- Holds the ball bearing that supports one side of a robot's tilting wrist.
- Datum: the wrist's middle plane; distances run outward along the tilt axis.
- Fork cheek: inner face at 38 mm, outer face at 47. Its bore is 62 mm, with a recess 74.4 mm across and 3.5 mm deep from outside. Eight M3 threads on a 68 mm circle.
- Bearing: 30 x 42 x 7, from 38 to 45 mm, on a journal that ends at 45.5. A reducer on the other side fixes the wrist endways, so this bearing needs 0.4 mm of float.
- An 8 mm shaft runs out through the middle to a belt pulley just outside.
- It goes in from outside, after the wrist is in place.
- Radial load about 200 N. Yearly need: 300.

The bearing must run true to the cheek's bore, so the 62 mm spigot and the 42 mm bearing seat are turned in one chucking. At 200 N, 6061 is ample.

The flange is 74 mm across and 3.5 mm thick. It fills the recess and ends flush with the cheek, so nothing stands in the way of the pulley. Eight 3.4 mm holes take the M3 screws.

The bearing seat is open toward the wrist and 7.4 mm deep, which gives the 7 mm bearing its 0.4 mm of float. A lip 1.6 mm thick closes it outside. Its 39 mm bore catches the outer ring but clears the 30 mm journal and the shaft. Edges on the wrist's side have 0.4 mm chamfers, to lead the bearing in and the spigot into the cheek.

The model, in FreeCAD:

```python
"""Bearing carrier."""

import math
import FreeCAD as App
import Part
from FreeCAD import Vector

CLEAR = {3: 3.4, 4: 4.5, 5: 5.5, 6: 6.6, 8: 9}  # ISO 273 medium
FORK_SEAM = 47
FORK_SLOT = 38
CHEEK_BORE, CHEEK_FLANGE, CHEEK_PCD = 62, (74, 3.5), 68
CHEEK_BEARING = (30, 42, 7)  # 6806
CHEEK_FLOAT = 0.4


def ring(pcd, count, start=0.0):
    return [(pcd / 2 * math.cos(a), pcd / 2 * math.sin(a)) for a in (math.radians(start + 360 * k / count) for k in range(count))]


def turned(profile):
    """A profile of (radius, z), revolved about the z axis."""
    points = [Vector(r, 0, z) for r, z in profile]
    face = Part.Face(Part.makePolygon(points + points[:1]))
    return face.revolve(Vector(0, 0, 0), Vector(0, 0, 1), 360)


CHEEK_SCREWS = ring(CHEEK_PCD, 8)


def bevelled(points, corners_at, size):
    """A turned profile with chamfers at the numbered corners."""
    out = []
    for k, p in enumerate(points):
        if k not in corners_at:
            out.append(p)
            continue
        for q in (points[k - 1], points[(k + 1) % len(points)]):
            length = math.hypot(q[0] - p[0], q[1] - p[1])
            out.append((p[0] + (q[0] - p[0]) / length * size, p[1] + (q[1] - p[1]) / length * size))
    return out


CHEEK_BEARING_AT = FORK_SLOT
CHEEK_SEAT, CARRIER_SHOULDER = FORK_SEAM - CHEEK_FLANGE[1], CHEEK_BEARING_AT + CHEEK_BEARING[2] + CHEEK_FLOAT
CARRIER_HOLES = [Part.makeCylinder(CLEAR[3] / 2, CHEEK_FLANGE[1] + 1, Vector(x, y, CHEEK_SEAT)) for x, y in CHEEK_SCREWS]
CARRIER = bevelled([(CHEEK_BEARING[1] / 2, FORK_SLOT), (CHEEK_BORE / 2, FORK_SLOT), (CHEEK_BORE / 2, CHEEK_SEAT), (CHEEK_FLANGE[0] / 2, CHEEK_SEAT), (CHEEK_FLANGE[0] / 2, FORK_SEAM),
                    (19.5, FORK_SEAM), (19.5, CARRIER_SHOULDER), (CHEEK_BEARING[1] / 2, CARRIER_SHOULDER)], (0, 1), 0.4)

carrier = turned(CARRIER).cut(CARRIER_HOLES)

result = carrier
Part.show(result)
```
